- The front hood of a laboratory machine has an opening through which users watch plates being moved. This part closes it and keeps fingers out.
- Datum: the middle of the opening's lower edge.
- The opening is 220 mm wide at the bottom and 234 mm wide 57 mm further up. Its arched top is 71 mm up in the middle.
- It lies in the flat floor of a recess in the ABS hood. At least 10 mm of flat floor surrounds it at the sides and top.
- Below it, a key panel lies on the same floor. Its straight upper edge runs 7.2 mm under the opening.
- No screw heads may show.
- It carries no load beyond wiping and the touch of a hand. Rooms are at 4 to 40 °C.
- 250 a year.

Users need a clear view, and the pane must not shatter when it is knocked. Polycarbonate does both. A flat pane suits the flat recess, so I cut it from 2 mm sheet without any tool.

Its outline follows the opening about 7 mm further out all round, and 6.4 mm at the narrowest, high on the sides. That rim is the glue face, so no screws show and no holes weaken the sheet. The pane comes to 234 mm wide at the bottom, 248 mm at its widest and 85 mm high in the middle, and it stays on the flat floor.

The key panel limits the lower rim. With 7 mm of overlap there, a gap of 0.2 mm remains between the two edges, so both parts lie flat on the floor. The corners are rounded to 4 mm.

The part in build123d (millimetres):

```python
"""Window. The origin lies 3 mm above the middle of the opening's lower edge; y runs up the pane, and z = 0 is the glued face."""

from build123d import *

WINDOW_SHAPE = (117, -10, 124, 61, 75)
X, Y, Z = Vector(1, 0, 0), Vector(0, 1, 0), Vector(0, 0, 1)


def curved(*points):
    """An outline of lines and arcs: a point in a list of its own is the middle of an arc."""
    with BuildSketch() as sketch:
        with BuildLine():
            for before, point, after in zip(points[-1:] + points[:-1], points, points[1:] + points[:1]):
                if isinstance(point, list):
                    ThreePointArc(before, tuple(point), after)
                elif not isinstance(after, list):
                    Line(point, after)
        make_face()
    return sketch.sketch


def slab(axis, outline, start, end, mode=Mode.ADD):
    """Extrudes an outline along X (it lies in y, z), Y (x, z) or Z (x, y)."""
    plane = Plane.YZ if axis is X else Plane.XZ if axis is Y else Plane.XY
    extrude(Pos(axis * min(start, end)) * (plane * outline), amount=abs(end - start), dir=axis, mode=mode)


def arch(half, shoulder, crown, *lower):
    """An outline with an arched top; lower: its corners from the bottom up, on the right."""
    return curved(*lower, (half, shoulder), [0, crown], (-half, shoulder), *[(-x, z) for x, z in reversed(lower)])


def window_outline(inset=0):
    low_half, low, half, shoulder, crown = WINDOW_SHAPE
    face = arch(half - inset, shoulder - inset, crown - inset, (low_half - inset, low + inset)).face()
    return face.fillet_2d(4, face.vertices())


with BuildPart() as window:
    slab(Z, window_outline(), 0, 2)

result = window.part
```
